Please design the seal under the rear cover of a robot's wrist joint. It keeps out dust and splashing water (IP54), and fitters will open the cover now and then.

Seen along the joint's axis, the housing rim is a ring from Ø74 to Ø79.8, and the cover's edge above it reaches Ø80.4. Both lie in parallel planes, tilted 15° from square to that axis. Three M3 screws draw the cover onto fixed posts, so the gap between the planes is always 1.3 mm, give or take moulding errors. A lip on the cover, Ø73.6, dips inside the rim and must stay free.

The cover is plastic with a wall of 2.8 mm, so the seal may not push hard. The yearly number is 9,000.

With a fixed gap and a thin plastic cover, the seal has to be soft. Closed-cell foam 2 mm thick is pressed to 1.3 mm, a squeeze of 35%, which takes up moulding errors without bowing the cover.

A flat sheet part like this is cut with a steel-rule die, which is cheap to make and fast enough for 9,000 a year.

The outline is an ellipse, because a round rim cut at 15° is longer one way by 1 / cos 15°. Outside it measures 83.2 × 80.4 mm, to match the cover's edge. Inside it is 76.8 × 74.2 mm, which keeps it 0.3 mm clear of the cover's lip at the sides. At the two long ends the lip crosses the gap at a slant and drifts 1.3 × tan 15° = 0.35 mm, so a well-centred seal has only 0.14 mm there, and one that lies a little off touches the lip. The soft foam then gives way and does not hold the cover up, but the lip must stay free, and as drawn that is not sure. The hole must grow by 1 mm, to 77.8 × 75.2 mm: that leaves 0.6 mm at the long ends and 0.8 mm at the sides, and a band still 2.6 mm wide. A plain round ring would miss part of the rim at the two long ends. The band is about 3 mm wide all round, and needs no screw holes because the screws stand inside it.

The model, in build123d:

```python
"""Small cap gasket."""

from math import cos, radians, sin
from types import SimpleNamespace
from build123d import *

MODULE_SIZES = dict(
    name=("Large", "Small"),
    barrel_d=(122, 78),
    port_d=(119, 76),
    port_z=(75, 56),
    port_x=(65.5, 46.5),
    arch_z=(38, 29),  # crown of the arched step in the barrel
    rim_z=(122.5, 88.5),  # middle of the slanted rim
    top_z=(158, 116),
    cap_round=(5, 2),
    neck_d=(114, 72.6),  # carries the sliding ring and the rubber ring
    spigot_d=(113, 72),
    coupling_pcd=(100, 63),
    coupling_screw=(4, 3),
    coupling_length=(14, 12),
    coupling_group=(6, 5),  # screws in each of the two groups
    coupling_step=(20, 30),
    keyhole_d=(8.6, 6.8),
    twist=(9, 12),
    port_hub_r=(17, 12),  # inner radii of the port's two ring ribs
    port_ring_r=(41, 25),
    port_floor_r=(58.9, 38),
    window_w=(16, 12),
    window_z=(106, 74),
    reducer=(25, 14),  # hat-type strain wave unit
    ratio=(121, 101),
    reducer_d=(110, 70),
    reducer_pcd=(102, 64),
    reducer_screw=(4, 3),
    reducer_count=(12, 8),
    reducer_length=(35, 25),
    output_pcd=(77, 44),
    output_count=(16, 8),
    output_length=(25, 16),
    ring_d=(85, 50),
    ring_z=(4, 3),
    ring_w=(10, 6.5),
    gear_d=(62, 36),
    race_d=(88, 53),
    race_w=(21, 13.5),
    brim_t=(3.5, 2.5),
    front_t=(4, 3),
    oring=((66, 1.5), (37, 1)),
    shaft_d=(25, 20),
    shaft_bore=(17, 12),
    bearing=(6805, 6804),
    bearing_d=(37, 32),
    stator_d=(88, 54),
    rotor_d=(50, 32),  # the rear bearing passes through the stator
    stack=(26, 15),
    winding=(7, 3.5),
    sleeve_t=(4, 3),
    rib_w=(7, 6),
    deck_z=(95.5, 61.5),  # seat of the rear plate
    room_d=(115, 72),
    rear_d=(112, 69),
    rear_pcd=(100, 61),
    rear_screw_angle=(45, 22.5),
    rear_length=(14, 12),
    clip_root_d=(23.9, 19),  # DIN 471
    shim_d=(35, 28),  # DIN 988
    brake_force=(155, 30),  # N on two dry bronze discs (friction 0.3): the joint slips at 170 and 22 N m, between rated and peak
    pin_r=(32, 25),  # brake pin
    guide_d=(10, 6),  # the large joints' pin runs in a hardened bush
    dowel_angles=((90, 270), (90, 230)),  # of the encoder plate
    post_r=(49, 30),
    cap_post=(18, 10),
    board_d=(106, 68),
    tube_d=(15, 10),
    tube_bearing=(6702, 6700),
    tube_bearing_d=(21, 15),
    hub_d=(32, 26),
    motor_watts=(700, 100),
    motor_amps=(12, 2),  # without end; 19 and 3.5 at peak torque
    motor_wire=("AWG16", "AWG22"),
    rated=(133, 13.5),  # N m
    peak=(207, 34),
    speed=(223, 237),  # degrees a second
)
RIM_SLANT = 15
REBATE = 2
RECESS = 5
FLANGE_BACK = 1
STATOR_LEDGE = 1.5
REAR_T = 6.5
BEARING_W = 7
REAR_SPIGOT = 3
SEAL_W = 4
SEAL_LAND = 2
CLIP_T = 1.2
CLIP_GAP = 0.9
SHIM_T = 0.5
WAVE_T = 2.5
DISC_T = 1.5
DISC_FLAT = 0.8
STAR_T = 2
PIN_ANGLE = 265
PIN_RELIEF_D = 8
SOLENOID_EARS = 19
READER_ANGLE = 205
READER_T = 7
READER_SCREWS = 15
READ_GAP = 0.5
PEG_SPAN = 7
MAGNET_H = 5.5
MAGNET_LIFT = 0.5
LOW_POST = 12
MID_POST = 15
POST_ANGLE = 60
PLATE_T = 2
BOARD_T = 1.6
NOTCH_DEPTH = 7
TUBE_WALL = 1
HUB_SCREWS = 6
TUBE_GAP = 2
TAB_BEND = 2
GASKET_T = 2


def polar(radius, angle):
    return radius * cos(radians(angle)), radius * sin(radians(angle))


def bolt_circle(pcd, count, start=0.0):
    return [polar(pcd / 2, start + 360 / count * k) for k in range(count)]


def module(column):
    """One size of module, with the stations that follow from its sizes."""
    m = SimpleNamespace(**{key: pair[column] for key, pair in MODULE_SIZES.items()})
    group = [90 + m.coupling_step * (k - (m.coupling_group - 1) / 2) for k in range(m.coupling_group)]
    m.coupling_angles = group + [a + 180 for a in group]
    m.coupling_holes = [polar(m.coupling_pcd / 2, a) for a in m.coupling_angles]
    m.coupling_thread = m.coupling_length - RECESS - FLANGE_BACK + 1.2
    m.reducer_holes = bolt_circle(m.reducer_pcd, m.reducer_count, 180 / m.reducer_count)
    m.housing_thread = m.reducer_screw + 4.5
    m.output_holes = bolt_circle(m.output_pcd, m.output_count, 180 / m.output_count)
    m.output_sink = m.reducer_screw + 0.2
    m.rear_holes = [polar(m.rear_pcd / 2, a + s * m.rear_screw_angle) for a in (0, 180) for s in (1, -1)]
    m.post_holes = bolt_circle(2 * m.post_r, 3, POST_ANGLE)
    m.hub_holes = bolt_circle(m.hub_d - 6.5, HUB_SCREWS, 30)
    m.pin_at = polar(m.pin_r, PIN_ANGLE)
    m.dowel_holes = [polar(m.post_r, a) for a in m.dowel_angles]
    m.pin_relief = m.pin_r + PIN_RELIEF_D / 2 > m.stator_d / 2 - STATOR_LEDGE
    m.magnet_seat_d, m.magnet_d, m.disc_flats = m.shaft_d - 2, m.shaft_d + 6, m.shaft_d - 2 * DISC_FLAT
    m.reader_r = m.magnet_d / 2 + READ_GAP + READER_T / 2
    m.solenoid_holes = [tuple(Vector(m.pin_r, s * SOLENOID_EARS / 2).rotate(Axis.Z, PIN_ANGLE))[:2] for s in (1, -1)]
    m.reader_holes = [tuple(Vector(m.reader_r, s * READER_SCREWS / 2).rotate(Axis.Z, READER_ANGLE))[:2] for s in (1, -1)]
    m.reader_pegs = [tuple(Vector(m.reader_r, s * PEG_SPAN / 2).rotate(Axis.Z, READER_ANGLE))[:2] for s in (1, -1)]
    m.oring_z = m.ring_z - 0.8 * m.oring[1]
    m.race_z = m.ring_z + m.ring_w
    m.brim_z = m.race_z + 1 + m.race_w
    m.front_z = m.brim_z + m.brim_t
    m.seat_z = m.front_z + m.front_t
    m.front_bearing_z = m.seat_z - 2.5
    m.seal_z = m.front_bearing_z - SEAL_LAND - SEAL_W
    m.stack_z = m.front_bearing_z + BEARING_W + 1 + m.winding
    m.ledge_z = m.stack_z + m.stack
    m.ledge_d = m.stator_d - 2 * STATOR_LEDGE
    m.rear_bearing_z = m.deck_z - REAR_SPIGOT
    m.rear_top = m.deck_z + REAR_T
    m.clip_z = m.rear_top + CLIP_GAP
    m.disc_z = m.clip_z + CLIP_T + SHIM_T + WAVE_T
    m.flats_z = m.disc_z - 1
    m.star_z = m.disc_z + DISC_T
    m.top_clip_z = m.star_z + STAR_T + DISC_T
    m.plate_z = m.rear_top + LOW_POST
    m.plate_top = m.plate_z + PLATE_T
    m.magnet_z = m.plate_top + MAGNET_LIFT
    m.shaft_top = m.magnet_z + MAGNET_H
    m.board_z = m.plate_top + MID_POST
    m.post_top = m.board_z + BOARD_T + m.cap_post
    m.tube_top, m.tube_bore = m.board_z - TUBE_GAP, m.tube_d - 2 * TUBE_WALL
    m.tab_r = m.board_d / 2 - NOTCH_DEPTH + PLATE_T
    m.tab_root = m.tab_r - PLATE_T - TAB_BEND
    m.nose_d, m.nose_flats, m.collar_d = m.shaft_d - 2, m.shaft_d - 4, m.shaft_d + 3
    m.rebate_d = m.barrel_d - 2 * REBATE
    m.port = Plane((m.port_x, 0, m.port_z), x_dir=(0, 0, 1), z_dir=(1, 0, 0))
    m.rim = Plane.XY.offset(m.rim_z).rotated((0, -RIM_SLANT, 0))
    return m


SMALL = module(1)


def gasket_outlines(m):
    """Half axes of the gasket's outer and inner ellipse."""
    return [(d / 2 / cos(radians(RIM_SLANT)), d / 2) for d in (m.barrel_d + 2.4, m.rebate_d + 0.2)]


m = SMALL

outer, inner = gasket_outlines(m)
with BuildPart() as part:
    with BuildSketch():
        Ellipse(*outer)
        Ellipse(*inner, mode=Mode.SUBTRACT)
    extrude(amount=GASKET_T)

result = part.part
```
